One shaft drives all six legs of a small walking toy. Distances count from its middle.

- Bearings: plastic bores of 2.56 mm, from 9.0 to 11.5 mm on both sides.
- Drive gear: nylon, bore 2.72 mm, hub from 0 to 4.6 mm on the right. It goes on from the right end and must neither slip nor wander.
- Cranks: acetal, one on each end. Their 2.22 mm bores begin at 11.7 mm and end on a floor at 16.6 mm. From 13.1 mm on, each bore has a flat 0.75 mm from the axis, with a slope that leads up to it from 12.6 mm. The two cranks must stand 180 degrees apart without a jig.

The stalled drive gives 25 mN m. A finger on the toy puts 5.4 N across the axis, 42.3 mm from the middle. Pulling off a leg tugs a crank outward with up to 30 N. The bearings are greased once. Make it for 100,000 toys a year.

Bending decides the material. At the start of the flat the moment is 5.4 x 29.9 = 161 N mm on a section of 0.89 mm³, or 182 MPa. C45 steel carries that. Heading it from wire makes the steps, collar and flats in the dies, with hardly any waste at this volume.

The journals are 2.5 mm, with 0.06 mm of play. The gear slides over them freely and presses onto a 2.8 mm seat, 0.08 mm over its bore, until it meets a 3.8 mm collar. The collar stops it, and a knurl on the seat keeps it from slipping.

The ends are 2.3 mm across and reach 16.6 mm from the middle. A diamond knurl raises them to 2.5 mm at most: enough to bite into the cranks, yet they still pass the gear and the bearings. The flats on the two ends face opposite ways, so the cranks can only go on half a turn apart. Nickel plating keeps off rust.

The part in build123d (millimetres):

```python
"""Crankshaft. Its z points to the toy's left. Knurled under the output gear and the cranks."""

from build123d import *

GAP = 0.2  # end play of what turns
LEAD_IN = 0.3
WHEEL_THICK = 1.6
CASE_FLOOR = 2.5
GEAR_Y = CASE_FLOOR + GAP
SHAFT_D, SHAFT_HALF, SHAFT_FLAT, SHAFT_FLAT_Y = 2.5, 16.6, 0.75, 12.4  # the flats of its two ends face opposite ways, and so clock the cranks
SHAFT_END_D, SHAFT_END_Y = 2.3, 12.0  # a diamond knurl raises the ends to 2.5 at most: they pass the bearings, and keep a crank on when its leg is pulled off
SEAT_D, SHAFT_COLLAR, OUTPUT_HUB_Y = 2.8, (3.8, 1.0), 0.0  # the output gear passes the end freely, and stops on its knurled seat against the collar
OUTPUT_FACE_Y = GEAR_Y + LEAD_IN + WHEEL_THICK


def slab(xs, ys, zs):
    low = [min(v) for v in (xs, ys, zs)]
    return Solid.make_box(*(abs(v[1] - v[0]) for v in (xs, ys, zs)), Plane(low))


def shaft_profile():
    """Radius and z, from the right end to the left one."""
    r, tip, seat, collar = SHAFT_D / 2, SHAFT_END_D / 2, SEAT_D / 2, SHAFT_COLLAR[0] / 2
    stop, back = -OUTPUT_HUB_Y, SHAFT_COLLAR[1] - OUTPUT_HUB_Y
    end = [(r, SHAFT_END_Y - LEAD_IN), (tip, SHAFT_END_Y), (tip, SHAFT_HALF - LEAD_IN), (tip - LEAD_IN, SHAFT_HALF), (0, SHAFT_HALF)]
    return [*[(x, -z) for x, z in end[::-1]], (r, -OUTPUT_FACE_Y), (seat, LEAD_IN - OUTPUT_FACE_Y), (seat, stop), (collar, stop),
            (collar, back), (r, back + LEAD_IN), *end]


with BuildPart() as shaft:
    with BuildSketch(Plane.XZ):
        Polygon(*shaft_profile(), align=None)
    revolve(axis=Axis.Z)
    add([slab((s * SHAFT_FLAT, s * SHAFT_D), (-SHAFT_D, SHAFT_D), (s * SHAFT_FLAT_Y, s * SHAFT_HALF)) for s in (-1, 1)], mode=Mode.SUBTRACT)

result = shaft.part
```
